- Flexible edge round a suction head that cleans tank floors; 150 a year.
- The head is a plate of 300 x 110, 12.7 thick, with corners of 26 radius. Its underside rides 16 above the floor, and the edge should end about 3 short of the floor.
- M4 threads in the plate's edge, 6.35 below its top: eight on each long side at 30 pitch, three on each short side at 18, all centred. Metal strips clamp the edge there.
- Wall rollers, 42 across, stand at (±137.5, ±44) from the plate's centre and reach past its outline. Their undersides are 4.75 below the plate's top.
- Always wet, and dragged over grit.

A moulded ring would need a tool 300 mm long for 150 pieces a year. A strip cut from 2 mm EPDM sheet does the same job; EPDM lives well in water. It is about 780 long once fitted. Cured EPDM takes little set from heat, so the strip is stretched round the four corners, and doesn't pull away from the plate there: in the flat, the two holes on either side of a corner are punched 70.4 apart along the strip, 2 less than the 72.4 between their threads along the middle of the rubber's thickness, which turns the corner at a radius of 27 (19 + 42.4 + 11). The flat strip is thus about 773 long. Its ends meet in the middle of the back with a gap of 0.5.

The strip is 25.4 high: 12.7 against the plate and 12.7 hanging free, which leaves about 3 over the floor. The 22 holes are 4.5 across.

At each corner the top edge is cut down by 5.5, so that the rubber passes 0.75 under the rollers and can't rub on them. The back edge has six slits, 2 wide and 11 high, at 30 pitch with none in the middle.

The part in build123d (millimetres):

```python
"""Skirt, as fitted.

z points up and y to the back; the plate's top lies at z = -41 and its centre at x = 0, y = -26.
"""

from build123d import *

CLEAR = {2: 2.3, 2.5: 2.8, 3: 3.4, 4: 4.5, 5: 5.5, 6: 6.6, 8: 9}
HEAD_W, HEAD_L, HEAD_T, HEAD_R, HEAD_Y, HEAD_TOP = 300, 110, 12.7, 26, -26, -41
SKIRT_T = 2
SKIRT_H = 25.4
STRIP_PITCH = 30
SIDE_PITCH = 18
REBATE = 5
SIDES = (1, -1)
SUB = Mode.SUBTRACT


def facing(at, way, x_dir=None):
    """The place at a point whose z looks along way."""
    return Location(Plane(origin=at, x_dir=x_dir, z_dir=way))


def across(side, x, y, z):
    """A place x from the centre plane on that side, looking outward."""
    return facing((side * x, y, z), (side, 0, 0), (0, side, 0))


def up(z):
    return Pos(0, 0, z)


STRIP_Z = HEAD_TOP - HEAD_T / 2
LONG_EDGES = [facing((0, HEAD_Y + s * HEAD_L / 2, STRIP_Z), (0, s, 0), (-s, 0, 0)) for s in (-1, 1)]
SHORT_EDGES = [across(s, HEAD_W / 2, HEAD_Y, STRIP_Z) for s in SIDES]
LONG_HOLES, SHORT_HOLES = [(k - 3.5) * STRIP_PITCH for k in range(8)], [-SIDE_PITCH, 0, SIDE_PITCH]
EDGE_HOLES = [e * Pos(x, 0, 0) for edges, xs in ((LONG_EDGES, LONG_HOLES), (SHORT_EDGES, SHORT_HOLES)) for e in edges for x in xs]


def turned(*points):
    """Half a section through (radius, z), to be revolved about Z."""
    return Plane.XZ * Face(Wire.make_polygon([Vector(r, z) for r, z in points]))


def outline(*corners):
    """A polygon through (x, y), or (x, y, radius) where a corner is rounded."""
    with BuildSketch(mode=Mode.PRIVATE) as sketch:
        Polygon(*[c[:2] for c in corners], align=None)
        for x, y, r in (c for c in corners if len(c) > 2):
            fillet(sketch.vertices().sort_by_distance((x, y, 0))[0], r)
    face = sketch.face()
    return face if face.normal_at().Z > 0 else -face


def rounded(width, height, radius):
    return outline(*((sx * width / 2, sy * height / 2, radius) for sx, sy in ((1, 1), (-1, 1), (-1, -1), (1, -1))))


def between(face, z0, z1, place=Location(), mode=Mode.ADD):
    """Extrudes a flat outline from z0 to z1 of a place."""
    return extrude(place * up(z0) * face, amount=z1 - z0, dir=Plane(place).z_dir, mode=mode)


def block(x0, x1, y0, y1, z0, z1, mode=Mode.ADD):
    with Locations(((x0 + x1) / 2, (y0 + y1) / 2, (z0 + z1) / 2)):
        Box(abs(x1 - x0), abs(y1 - y0), abs(z1 - z0), mode=mode)


def drill(places, *points):
    add([place * Solid.revolve(turned(*points), 360, Axis.Z) for place in places], mode=SUB)


def hole(places, d, depth):
    drill(places, (0, 0), (d / 2, 0), (d / 2, -depth), (0, -depth))


SKIRT_GAP = 0.5
SLIT_H = 11
NOTCH_X, NOTCH_Y, NOTCH_H = 117, 25.5, REBATE + 0.5  # where the skirt ducks under the rollers
SLIT_XS = [k * STRIP_PITCH for k in (-3, -2, -1, 1, 2, 3)]


def head_outline(grow=0):
    return Pos(0, HEAD_Y) * rounded(HEAD_W + 2 * grow, HEAD_L + 2 * grow, HEAD_R + grow)


low = HEAD_TOP - SKIRT_H
with BuildPart() as skirt:
    between(head_outline(SKIRT_T), low, HEAD_TOP)
    between(head_outline(), low, HEAD_TOP, mode=SUB)
    for sx in SIDES:
        for sy in SIDES:
            block(sx * NOTCH_X, sx * HEAD_W, HEAD_Y + sy * NOTCH_Y, HEAD_Y + sy * HEAD_L, HEAD_TOP - NOTCH_H, HEAD_TOP, SUB)
    block(-SKIRT_GAP / 2, SKIRT_GAP / 2, HEAD_Y, HEAD_L, low, HEAD_TOP, SUB)  # its ends meet at the back
    for x in SLIT_XS:
        block(x - 1, x + 1, HEAD_Y, HEAD_L, low, low + SLIT_H, SUB)
    hole([p * up(SKIRT_T) for p in EDGE_HOLES], CLEAR[4], SKIRT_T)

result = skirt.part
```
